- One at each end of a servo motor's magnet rotor, where metal is taken away to balance it.
- Correction: up to 2 g·mm at each plate.
- Shaft seat: steel, ground to 16.03 to 16.04. The plate must stay tight at 100 °C and 4500 rpm with no other fixing.
- Magnets end 0.1 mm from its face; their field must not be short-circuited.
- It turns inside a 27 mm bore, and the rotor beside it is 26.2 across.
- Shaft seat free beside the rotor: 2 mm to a shoulder 19 across at the front, 3 mm at the rear.
- 40,000 a year.

Steel so close to the magnets would bridge their ends, and aluminium would give little weight to drill away. Brass is non-magnetic, heavy and quick to turn, so the plate is a ring parted off from C360 bar.

It is 25 mm across, so the rotor beside it always stands prouder in the bore. The plate is 2 mm thick, which just fills the front seat, and one 2 mm hole, sunk 1.5 deep with a flat-ended cutter at radius 11 to clear the shoulder, removes 4.7 mm³, or 0.040 g: 0.44 g·mm. Five side by side cover the 2 g·mm. A twist drill won't do: its point would go 0.6 mm deeper, through the plate and up to the magnets.

The bore is reamed to 15.99, which gives 0.04 to 0.05 mm of grip. Brass outgrows the steel shaft by about 16 x 9e-6 x 80 = 0.012 mm at 100 °C, so at least 0.028 remains. One edge of the bore has a 0.4 mm chamfer to start it on the shaft.

The part in build123d (millimetres):

```python
"""Balance plate. The rotor is balanced by drilling into these."""

from build123d import *

LEAD = 0.4                      # lead-in chamfer
CORE_SEAT_D = 16
PLATE_D, PLATE_T = 25, 2
PLATE_BORE = CORE_SEAT_D - 0.01  # 0.04 to 0.05 under the ground shaft seat: warm brass outgrows the shaft


def level(z):
    return Plane.XY.offset(z)


def annulus(z, outer, inner):
    with BuildSketch(level(z)) as ring:
        Circle(outer / 2)
        Circle(inner / 2, mode=Mode.SUBTRACT)
    return ring.sketch


with BuildPart() as plate:
    extrude(annulus(0, PLATE_D, PLATE_BORE), amount=PLATE_T)
    chamfer(plate.edges().filter_by(GeomType.CIRCLE).group_by(SortBy.RADIUS)[0].sort_by(Axis.Z)[0], LEAD)

result = plate.part
```
